Design the side wall of the flat arm that links a vacuum pump's shell to its outlet pot. It stands between a floor, a roof and the shell, all of steel, and must be vacuum-tight against each.

From the pump's axis and the ground:

- Shell: 650 outside.
- Floor and roof: both 240 wide, with straight sides and a round outer end of 120 radius centred at 572.
- Floor's top face: at 145 where it is 325 out, rising outward at 3° so that oil drains back.
- Roof's underside: level, at 207.

Joints can be reached only from outside. Inside is vacuum with silicone oil, outside is air at 1 bar and shop dust.  We make 60 pumps a year and have no press dies.

Every seam here is a possible leak, so the wall is a single U-shaped strip. The round end has no joint. It is S235, laser cut flat and bent to a 117 inside radius.

The strip is 5 thick. At its tallest, 63 mm at the shell, it sees 0.75 × 0.1 × 63² ÷ 5² = 12 MPa from the air outside, taken as a strip held at floor and roof.

The outer face stands at 122, 2 mm beyond the floor and roof. That leaves 3 mm of the wall bearing on each plate, and a 2 mm step outside in which the weld can lie.

The lower edge follows the floor's slope, so the height falls to 43 at the far end. 

Both ends are cut square. Against the round shell they touch at the inner face and stand 2 mm open at the outer one, which makes a groove that the welder can reach.

CAD program (build123d, mm):

```python
"""Arm wall. The origin is on the pump's axis, level with the roof's underside, 207 above the ground."""

from math import sqrt
from build123d import *

SHELL_R, WALL = 325, 5
PLATE = 8  # the roof's thickness
POT_X = 572
ARM_R = 122
ARM_TOP = 215
ARM_SLOPE = 3
ARM_FLOOR = 145
ARM_X = sqrt(SHELL_R**2 - (ARM_R - WALL) ** 2)
ROOF_Z = ARM_TOP - PLATE
CUT = Mode.SUBTRACT
ARM_SEAT = Pos(SHELL_R, 0, ARM_FLOOR) * Rot(Y=-ARM_SLOPE) * Pos(X=-SHELL_R)  # the floor's top face, measured from the ground; oil drains back down it

with BuildPart() as p:
    with BuildSketch():
        SlotCenterToCenter(2 * POT_X, 2 * ARM_R)
        SlotCenterToCenter(2 * POT_X, 2 * (ARM_R - WALL), mode=CUT)
        split(bisect_by=Plane.YZ.offset(ARM_X))
    extrude(amount=-ROOF_Z)
    split(bisect_by=Plane(Pos(Z=-ROOF_Z) * ARM_SEAT))

result = p.part
```
